Short shaft for a robot's wrist: it takes drive from an overhung bevel gear to a spur gear. Two identical ones sit in each wrist, so we need 800 a year.

Along the axis, from the bevel gears' common apex:
- Bevel gear, bore 15, its back at 30 mm. Key 5 × 5 × 12, sunk 3.
- Ball bearings 15 × 32 × 9 at 36–45 and 59–68, with a loose spacer between them.
- Spur gear, bore 15, from 68 to 86, with the same key. A 15 mm circlip holds it, 1 mm thick, in a groove 14.3 across and 1.1 wide.

The bevel's back must not touch the first bearing. Its teeth load the shaft at 17 mm from the apex with about 1,200 N across and 300 N along it, away from the apex.

Peak torque is 20 N m in both directions, at up to 3,000 rpm, in grease.

The bevel gear hangs out in front of the bearings, so bending decides. At the first bearing's middle the lever is 23.5 mm: 1,200 N × 23.5 mm = 28 N m, or about 85 MPa in a 15 mm shaft, reversing with every turn. Torsion adds 30 MPa. Quenched and tempered 42CrMo4 bears that with room for the notches.

I turn it from bar and grind both seats to 15.01 mm. The shaft is 74 mm long, from 15 to 89.

A collar, 19 mm across and 6 long, fills the space from 30 to 36. The bevel gear sits against one side. The other side hands its thrust to the bearing's inner ring and stays clear of the standing outer one.

The bearings, spacer and spur gear all go on from the far end, over one plain diameter, and the circlip's groove begins at 86. The keyseats are centred at 22.5 and 78 mm, clear of both bearings.

CAD program (CadQuery, mm):

```python
"""Cross shaft."""

import cadquery as cq

K5 = 0.01  # on the 15 shafts, whose bearings bear no more
KEY_W, KEY_LENGTH, KEY_SUNK = 5, 12, 3  # DIN 6885 A
CIRCLIP_GROOVE, CIRCLIP_SLOT = 14.3, 1.1  # DIN 471
SPUR_END = 86
CROSS_SHAFT = [(15 + K5, 15, 30), (19, 30, 36), (15 + K5, 36, 89)]
CROSS_KEYS = (22.5, 78)

shaft = cq.Workplane("XY")
for d, start, end in CROSS_SHAFT:
    shaft = shaft.union(cq.Workplane("XY", origin=(0, 0, start)).circle(d / 2).extrude(end - start))

# a lead-in at each end
shaft = shaft.faces("<Z or >Z").edges().chamfer(0.5)

# keyseats on the +X side
key_seats = (
    cq.Workplane("YZ", origin=(15 / 2 - KEY_SUNK, 0, 0))
    .pushPoints([(0, middle) for middle in CROSS_KEYS])
    .slot2D(KEY_LENGTH, KEY_W, 90)
    .extrude(15)
)

circlip_groove = (
    cq.Workplane("XY", origin=(0, 0, SPUR_END))
    .circle(15)
    .circle(CIRCLIP_GROOVE / 2)
    .extrude(CIRCLIP_SLOT)
)

result = shaft.cut(key_seats).cut(circlip_groove)
```
